If a hose comes off our bench-top blood loop, up to 1.5 L of mock blood has to stay in a tray under the frame. Design the tray; we need five a year.

Datum is the tray's centre, on top of the board that it lies on. The board spans x = ±450 and y = -201 to 195. Six frame rails and a cross rail 71 mm long, all 30 mm wide, stand on the tray's floor, within x = -383 to 356 and y = ±170, so the floor must be flat there.

Wood screws of 4.8 mm hold the rails' brackets down through the floor:

- y = -156: x = -338, -253, -193, -108, -48, 53, 113, 210, 270, 311, 371
- y = 156: x = -338, -193, -48, 53, 210, 311
- y = 13: x = 270, 311

The brackets, 28 mm wide, are bedded in sealant over these holes. The rails' undersides lie 3 mm above the board.

A shallow basin almost a metre long, five times a year, suits vacuum forming: one plug is the only tool, and there are no seams to leak. ABS forms easily and stands up to water. The 3 mm sheet keeps its thickness in the floor, which sets the rails' height, and thins to about 2.6 mm in the walls.

The basin is 824 x 364 mm at the top and 22 mm high. With 19 mm of depth it holds about 5.6 L. The rails take at most (6 x 340 + 71) x 30 x 19 mm³ = 1.2 L of that, so the 1.5 L fits well over twice.

The walls lean by 8° to release from the plug, the corners have a 12 mm radius, and the floor meets the walls in a 3 mm radius. The flat floor still reaches past the rails all round. A 13 mm rim stiffens the edge and brings the tray to 850 x 390 mm, inside the board.

The 19 holes are drilled after forming, at 6.6 mm. That gives each screw 0.9 mm all round for drilling error and for the sheet's growth and shrinkage with temperature.

The model, in FreeCAD:

```python
"""Spill tray."""

import math

import FreeCAD as App
import Part
from FreeCAD import Vector

PROFILE = 30
TRAY_CENTRE, TRAY_L, TRAY_W, TRAY_H = (0, 430), 824, 364, 22
TRAY_T, TRAY_WALL, TRAY_RIM_T, TRAY_RIM, TRAY_R, TRAY_DRAFT = 3, 2.6, 2.3, 13, 12, 8  # the sheet thins as it is drawn
RAIL_X, RAIL_Y = (-368, -223, -78, 83, 240, 341), (260, 600)
CROSS_RAIL_Y = 413
BRACKET_W = 28
CLEAR = {3: 3.4, 4: 4.5, 5: 5.5, 6: 6.6, 8: 9}  # clearance holes


def rounded_rectangle(length, width, radius, z):
    """A centred wire with round corners at the height z."""
    x, y = length / 2 - radius, width / 2 - radius
    corners = [(x, y, 0), (-x, y, 90), (-x, -y, 180), (x, -y, 270)]
    arcs = [Part.makeCircle(radius, Vector(cx, cy, z), Vector(0, 0, 1), a, a + 90) for cx, cy, a in corners]
    edges = []
    for i, arc in enumerate(arcs):
        previous = arcs[i - 1]
        start = previous.valueAt(previous.LastParameter)
        edges += [Part.makeLine(start, arc.valueAt(arc.FirstParameter)), arc]
    return Part.Wire(edges)


def tray_form(length, width, wall, floor):
    """A tray's basin, widened by wall, from the height floor up to the rim."""
    length, width, radius = length + 2 * wall, width + 2 * wall, TRAY_R + wall
    inset = (TRAY_H - floor) * math.tan(math.radians(TRAY_DRAFT))
    bottom = rounded_rectangle(length - 2 * inset, width - 2 * inset, radius - inset, floor)
    top = rounded_rectangle(length, width, radius, TRAY_H)
    form = Part.makeLoft([bottom, top], True, True)
    return form.makeFillet(TRAY_T + wall, [e for e in form.Edges if e.CenterOfMass.z < floor + 0.01])


def formed_tray(length, width):
    rim_l, rim_w = length + 2 * TRAY_RIM, width + 2 * TRAY_RIM
    rim = Part.makeBox(rim_l, rim_w, TRAY_RIM_T, Vector(-rim_l / 2, -rim_w / 2, TRAY_H - TRAY_RIM_T))
    tray = tray_form(length, width, TRAY_WALL, 0).fuse(rim).removeSplitter()
    return tray.cut(tray_form(length, width, 0, TRAY_T)).removeSplitter()


HALF = PROFILE / 2
RAIL_FOOT_Y = (RAIL_Y[0] + BRACKET_W / 2, RAIL_Y[1] - BRACKET_W / 2)

BASE_SCREWS = (
    [(x + side * PROFILE, RAIL_FOOT_Y[0]) for x in RAIL_X for side in (-1, 1) if (x, side) != (RAIL_X[0], -1)]
    + [(x + side * PROFILE, RAIL_FOOT_Y[1]) for x, side in zip(RAIL_X, (1, 1, 1, -1, -1, -1))]
    + [(x, CROSS_RAIL_Y + HALF + HALF) for x in (RAIL_X[4] + PROFILE, RAIL_X[5] - PROFILE)]
)

holes = [
    Part.makeCylinder(CLEAR[6] / 2, TRAY_T, Vector(x - TRAY_CENTRE[0], y - TRAY_CENTRE[1], 0))
    for x, y in BASE_SCREWS
]
tray = formed_tray(TRAY_L, TRAY_W).cut(holes)

result = tray
Part.show(result)
```
